Background: a spraying drone carries its liquid under the body, with the battery on the tank and the pumps below it. 300 a year. Heights are from the ground; y is rearward from the machine's centre.

- Holds 16 litres of crop chemicals; the level should be visible.
- Four hangers at the sides, faces at x = ±186.5, each with two M5 screws 24 mm apart, centred at y = -45 and 90, 257 mm up. In a 3 g landing a front hanger carries 250 N.
- The hangers hook onto two 16 mm rails, which run along y at x = ±197, 279 mm up. Their feet reach under the tank's sloping floor, 0.5 mm off it.
- Battery plate above, underside at 372.5 mm: M5 at x = ±98, y = -14 and 84.
- Pump plate below, top at 164.5 mm: M5 at x = ±36, y = -70 and 0.
- M5 inserts: 10 mm long, self-tapping, 10 mm across the outer thread, with a 1.5 mm flange.
- Filler neck, 82 mm spigot, ahead of the battery at y = -143, leaning 10 degrees forward. Outlet neck, 30 mm spigot, underneath at y = 50. Both are welded on.
- Four 18 mm legs pass the corners, from (±160, ±171) at 371 mm up to (±237, ±252) at 180 mm.

A closed, seamless vessel at 300 a year points to rotational moulding. HDPE resists the chemicals, can be welded to the necks, and left uncoloured it shows the level. It must be a light-stabilised grade, for without that the sun makes it brittle. The wall is 4 mm.

The neighbours set the width at 370 mm and the height at 205 mm; the length comes out at 359 mm. I estimate 16 litres up to the neck, to be checked by filling. The front corners have a 105 mm radius, which keeps them well clear of the legs. The floor slopes from all sides to a flat that holds the outlet.

No fixing breaks the wall. Each of the 16 inserts sits in a blind boss, moulded round a pin: a pocket 8.5 mm wide and 11 mm deep with 3.7 mm of plastic round it. A front hanger's 250 N is 125 N an insert.

The filler stands on a raised seat that already leans by 10 degrees, so its neck welds onto a flat face. Both openings are cut after moulding.

The part in CadQuery (millimetres):

```python
"""Tank. The wall grows round each pin of the mould as a closed boss."""

from math import radians, tan
import cadquery as cq

ARM_Z = 545
PLATE_T = 3
CLAMP_H = 23
FLOOR_Z = ARM_Z - CLAMP_H
UNDER_Z = FLOOR_Z - PLATE_T
LEG_X, LEAN_X = 100, 22
RAIL_Z = 279
HANGER_Y = (-45, 90)
HANGER_DROP = 22
HANGER_PITCH = 24
TANK_OFF = 12
TANK_T, TANK_EDGE, TANK_BROW = 4, 14, 70
TANK_W, TANK_L, SUMP_Z, TANK_TOP = 2 * (LEG_X + (UNDER_Z - RAIL_Z) * tan(radians(LEAN_X)) - TANK_OFF), 406, 166, 371
TANK_SIDE = [(-TANK_L / 2, 280), (-TANK_L / 2, 216), (-88, SUMP_Z), (92, SUMP_Z), (156, 226), (156, 290), (116, TANK_TOP), (-42, TANK_TOP)]
TANK_FRONT = [(56, SUMP_Z), (TANK_W / 2, 241), (TANK_W / 2, 284), (146, TANK_TOP)]
TANK_PLAN, TANK_CORNER = [(195, -212), (195, 280)], 105  # rounds the front corners only
FILLER_AT, FILLER_TILT = (0, -143, 341), 10
BOSS_W, BOSS_BLEND = 118, 6
NECK_HOLE = 82
OUTLET_HOLE = 30
OUTLET_Y = 50
TOP_NUTS = [(x, y) for x in (-98, 98) for y in (-14, 84)]
SUMP_NUTS = [(x, y) for x in (-36, 36) for y in (-70, 0)]
NUT_POCKET, NUT_DEPTH, NUT_WALL = 8.5, 11, 3.7  # each in a blind moulded boss, so that no fixing breaks the wall


def prism(plane, points, start, length, inset=0):
    """A polygon, moved in by inset and extruded from start along the plane's normal."""
    outline = cq.Workplane(plane).workplane(offset=start).polyline(points).close()
    if inset:
        outline = outline.offset2D(-inset, "intersection")
    return outline.extrude(length)


def creases(part, least=5):
    """The edges at which two faces meet at an angle."""
    solid = part.val()

    def is_crease(edge):
        middle = edge.positionAt(0.5)
        normals = [face.normalAt(middle) for face in edge.ancestors(solid, "Face").Faces()]
        return len(normals) == 2 and normals[0].getAngle(normals[1]) > radians(least)

    return part.edges().filter(is_crease)


def mirrored(half):
    """An outline that is symmetric about its upright axis, from its right half."""
    return half + [(-x, z) for x, z in half[::-1]]


def bores(places, diameter, depth):
    """Cutters for holes that go down from each place."""
    cutter = cq.Solid.makeCylinder(diameter / 2, depth, cq.Vector(0, 0, -depth))
    return cq.Compound.makeCompound([cutter.moved(p) for p in places])


HANGER_NUTS = [(s, y + t * HANGER_PITCH / 2) for s in (1, -1) for y in HANGER_Y for t in (-1, 1)]
NUT_PLACES = [
    *(cq.Location((s * TANK_W / 2, y, RAIL_Z - HANGER_DROP), (0, 1, 0), s * 90) for s, y in HANGER_NUTS),
    *(cq.Location((x, y, SUMP_Z), (1, 0, 0), 180) for x, y in SUMP_NUTS),
    *(cq.Location((x, y, TANK_TOP)) for x, y in TOP_NUTS),
]
FILLER = cq.Location(FILLER_AT, (1, 0, 0), FILLER_TILT)
SUMP = cq.Location((0, OUTLET_Y, SUMP_Z), (1, 0, 0), 180)


def tank_body(inset=0):
    """The tank as a solid, with the seat for its filler."""
    plan = prism("XY", mirrored(TANK_PLAN), 0, 400, inset).edges("|Z").fillet(TANK_CORNER - inset)
    body = (
        prism("YZ", TANK_SIDE, -200, 400, inset)
        .edges("|X")
        .edges(cq.selectors.NearestToPointSelector((0, *TANK_SIDE[0])))
        .fillet(TANK_BROW - inset)
        .intersect(prism("XZ", mirrored(TANK_FRONT), -220, 440, inset))
        .intersect(plan)
    )
    body = creases(body).fillet(TANK_EDGE - inset)
    boss = (
        cq.Workplane(origin=(0, 20, -inset - 85))
        .box(BOSS_W - 2 * inset, BOSS_W + 34 - 2 * inset, 85, centered=(True, True, False))
        .edges("|Z")
        .fillet(30 - inset)
        .faces(">Z")
        .edges()
        .fillet(8 - inset)
    )
    tank = body.union(cq.Workplane(obj=boss.val().moved(FILLER)))
    return creases(tank).fillet(BOSS_BLEND + inset)


r, end = NUT_POCKET / 2 + NUT_WALL, -NUT_DEPTH - NUT_WALL
boss = (
    cq.Workplane("XZ")
    .moveTo(0, -2)
    .lineTo(r + 1, -2)
    .lineTo(r + 1, -TANK_T)
    .lineTo(r, -TANK_T - 1)
    .lineTo(r, end + NUT_WALL)
    .tangentArcPoint((r - NUT_WALL, end), relative=False)
    .lineTo(0, end)
    .close()
    .revolve(360, (0, 0, 0), (0, 1, 0))
)

result = (
    tank_body()
    .cut(tank_body(TANK_T))
    .union(cq.Compound.makeCompound([boss.val().moved(p) for p in NUT_PLACES]))
    .cut(bores(NUT_PLACES, NUT_POCKET, NUT_DEPTH))
    .cut(bores([FILLER], NECK_HOLE, TANK_T))
    .cut(bores([SUMP], OUTLET_HOLE, TANK_T))
)
```
